This piece closes a quadcopter's rear and holds its battery socket, receiver and antennas.

Datum: centre of the floor plate's upper face; +Y rearward, Z up.
- Posts, 5 mm across and 30 mm tall, at (±16, 109); it slides on from above.
- A 2 mm deck at z = 30 has a slot 16.6 mm wide from y = 82.7 to its rear edge at 113.5.
- XT60 socket at y = 74, under the deck: flange 27 × 8.2 × 4 mm. It drops in with leads attached, running forward.
- Receiver: 14 × 22 × 3.3 mm at y = 90.5, taped from below.
- SMA bulkhead, 8 mm hexagon, at (y 121.6, z 29.4), pointing back and 41° up. It must not turn.
- Two 150 mm dipoles: soft hubs 7 mm long, 4.8 mm across; 4 mm stems. One is level at (y 115.5, z 11), one slanting at (y 117.7, z 38.6).
- Neither dipole may turn into the propellers, which reach to 36 mm from the centreline.
- 400 a year.

Holding five things at different angles suits powder printing, so the tail is one PA12 piece, built upright to keep its post sleeves round.

A 16 mm wide wedge rises through the deck's slot with 0.3 mm each side. Its sloping face has a 3 mm wall for the SMA bulkhead, and a hexagonal pocket behind, 8.4 mm across flats, stops it turning.

The 5.5 mm sleeves slide over the posts. A shroud with 3 mm side walls surrounds the battery socket. It is open below and in front, so the socket drops in with its leads on, and its flange rests on ledges at both ends. The receiver sticks under a 3 mm deck.

Each dipole's hub snaps into an 11 mm long cradle. The lips overlap the soft hub by 0.35 mm a side, enough to click. The jaws, 1.6 mm thick, keep the dipole from turning toward the propellers.

The model, in build123d:

```python
"""Tail."""

import math
from build123d import *

TOP_T = 2
BAY_H = 30
BODY_L = 227
BODY_R = 4.5
POST_X = 16
POST_END_Y = 109
WEDGE_W, WEDGE_Y, WEDGE_R = 16, 83, 4
PRINT_PLAY, PRINT_HOLE = 0.3, 0.2  # beside a printed face; added to a printed hole
ROOF_H = BAY_H + TOP_T
SLEEVE_BORE = 5.5
TAIL_WALL_X, TAIL_WALL_Y, TAIL_DECK_T, TAIL_BLEND = 11.5, 97, 3, 3
SHROUD_W, SHROUD = 30, [(61, BAY_H), (61, BAY_H - 1), (67, 17), (81, 17), (TAIL_WALL_Y, BAY_H - 1), (TAIL_WALL_Y, BAY_H)]
SHROUD_WALL = 3
MAST_Y, MAST_H, MAST_ANGLE = 121.6, 29.4, 41
FACE_UP, FACE_DOWN, WEDGE_DEEP, MAST_WALL = 16.5, 5.5, 16.5, 3
SMA_HOLE = 6.5
SMA_AF = 8
SMA_ROOM = 12
SMA_END = 14
SOCKET_Y = 74
SOCKET_W = 8.2
SOCKET_FLANGE = (27, 4)
DIPOLE_L, STEM_D, STEM_L, DIPOLE_HUB = 150, 4, 8, [(3.5, 2.4), (7, 1.5)]
CRADLE_L, CRADLE_JAW, CRADLE_LIP, CRADLE_DEEP = 11, 1.6, 1.25, 6  # each soft hub snaps 0.35 behind two lips; 3 N at a tip bends a jaw to under 25 MPa
LEVEL_DIPOLE, DIPOLE_BAR = (115.5, 11), (108.5, 113, 7, 22)  # y, z; the bar that holds it
SLANT_DIPOLE, SLANT_STEM, SLANT_TURN = (117.7, 38.6), 49, 53
RX_L = 22
RX_Y = 90.5
BASE = (Align.CENTER, Align.CENTER, Align.MIN)
HANG = (Align.CENTER, Align.CENTER, Align.MAX)


def polar(r, angle):
    return r * math.cos(math.radians(angle)), r * math.sin(math.radians(angle))


MAST = Plane((0, MAST_Y, MAST_H), x_dir=(-1, 0, 0), z_dir=(0, *polar(1, MAST_ANGLE)))  # its Y runs up the wedge's face
SLANT = Plane((0, *SLANT_DIPOLE), x_dir=(-1, 0, 0), z_dir=(0, *polar(1, SLANT_STEM))).location * Rot(0, 0, -SLANT_TURN)
LEVEL = Plane((0, *LEVEL_DIPOLE), x_dir=(-1, 0, 0), z_dir=(0, 1, 0)).location


def outline(corners):
    """A face through corners (x, y, radius); radius 0 leaves a corner sharp."""
    with BuildSketch(mode=Mode.PRIVATE) as face:
        with BuildLine():
            FilletPolyline([c[:2] for c in corners], radius=[c[2] for c in corners], close=True)
        make_face()
    flat = face.sketch.face()
    return flat if flat.normal_at().Z > 0 else -flat


def on_mast(up, out):
    """A place (y, z), from the SMA socket up the wedge's face and out along the antenna."""
    p = MAST.from_local_coords((0, up, out))
    return p.Y, p.Z


def make_dipole():
    end = DIPOLE_L / 2
    half = [*[(*p, 0) for p in DIPOLE_HUB], (DIPOLE_HUB[1][0], 0.9, 0), (end - 8, 0.9, 0), (end - 6, 1.7, 3), (end, 1.7, 1.5), (end, 0, 0)]
    with BuildPart() as dipole:  # along X, its stem toward -Z
        with BuildSketch():
            add(outline(half + [(-x, y, r) for x, y, r in reversed(half)]))
        revolve(axis=Axis.X)
        Cylinder(STEM_D / 2, STEM_L, align=HANG)
    return dipole.part


rim, end, half, deck, inside = POST_X + BODY_R, BODY_L / 2, WEDGE_W / 2, BAY_H - TAIL_DECK_T, SHROUD_W - 2 * SHROUD_WALL
with BuildPart() as tail:
    with BuildSketch():  # the wedge's plan, and under the top plate its blend into the sleeve
        add(outline([(0, WEDGE_Y, 0), (half, WEDGE_Y, WEDGE_R), (half, 2 * end, 0), (0, 2 * end, 0)]))
    extrude(amount=2 * ROOF_H)
    with BuildSketch():
        add(outline([(0, end - 1, 0), (POST_X, end - 1, 0), (POST_X, end, 0), (half, end, TAIL_BLEND), (half, 2 * end, 0), (0, 2 * end, 0)]))
    extrude(amount=BAY_H)
    with BuildSketch(Plane.YZ):  # the wedge that carries the antennas
        Polygon((WEDGE_Y, deck), (RX_Y + RX_L / 2 + 0.5, deck), on_mast(-FACE_DOWN, -WEDGE_DEEP), on_mast(-FACE_DOWN, 0),
                on_mast(FACE_UP, 0), (WEDGE_Y, ROOF_H), align=None)
    extrude(amount=rim, mode=Mode.INTERSECT)
    with BuildSketch():  # a sleeve on each rear standoff
        add(outline([(half, TAIL_WALL_Y, 0), (TAIL_WALL_X, TAIL_WALL_Y, 0), (TAIL_WALL_X, POST_END_Y - BODY_R, 2), (rim, POST_END_Y - BODY_R, BODY_R - 0.5), (rim, end, BODY_R), (half, end, 0)]))
    extrude(amount=BAY_H)
    with BuildSketch(Plane.YZ):  # the shroud round the battery socket
        Polygon(*SHROUD, align=None)
    extrude(amount=SHROUD_W / 2)
    with Locations((0, WEDGE_Y, deck)):
        Box(TAIL_WALL_X, POST_END_Y - BODY_R - WEDGE_Y, TAIL_DECK_T, align=Align.MIN)
    with Locations((0, DIPOLE_BAR[0], DIPOLE_BAR[2])):
        Box(half, DIPOLE_BAR[1] - DIPOLE_BAR[0], DIPOLE_BAR[3] - DIPOLE_BAR[2], align=Align.MIN)
    with Locations((POST_X, POST_END_Y)):
        Hole(SLEEVE_BORE / 2)
    mirror(about=Plane.YZ)
    with Locations((0, TAIL_WALL_Y, deck)):  # the shroud is open below, for the receiver
        Box(inside, TAIL_WALL_Y, deck, align=(Align.CENTER, Align.MAX, Align.MAX), mode=Mode.SUBTRACT)
    with Locations((0, SOCKET_Y + SOCKET_W / 2 + PRINT_PLAY, BAY_H)):  # the socket drops in with its leads on, and rests on two ledges
        Box(inside, SOCKET_Y, BAY_H, align=(Align.CENTER, Align.MAX, Align.MAX), mode=Mode.SUBTRACT)
        Box(SOCKET_FLANGE[0] + 2 * PRINT_PLAY, SOCKET_W + 2 * PRINT_PLAY, SOCKET_FLANGE[1], align=(Align.CENTER, Align.MAX, Align.MAX), mode=Mode.SUBTRACT)
    with Locations(SLANT, LEVEL):  # a cradle keeps each dipole from turning into the propellers
        with Locations((0, 0, CRADLE_LIP)):
            Box(CRADLE_L, 2 * (DIPOLE_HUB[0][1] + CRADLE_JAW), CRADLE_DEEP, align=HANG)
        add(make_dipole(), mode=Mode.SUBTRACT)
        Cylinder((STEM_D + PRINT_HOLE) / 2, WEDGE_DEEP + STEM_L, align=HANG, mode=Mode.SUBTRACT)
    with BuildSketch(MAST.offset(-MAST_WALL)):  # keeps the SMA socket from turning
        RegularPolygon(SMA_AF / 2 + PRINT_HOLE, 6, major_radius=False)
    extrude(amount=-WEDGE_DEEP - MAST_WALL, mode=Mode.SUBTRACT)
    with Locations(MAST):
        Cylinder((SMA_HOLE + PRINT_HOLE) / 2, MAST_WALL, align=HANG, mode=Mode.SUBTRACT)
        Cylinder(SMA_ROOM / 2, SMA_END, align=BASE, mode=Mode.SUBTRACT)  # room for the nut's socket

result = tail.part
```
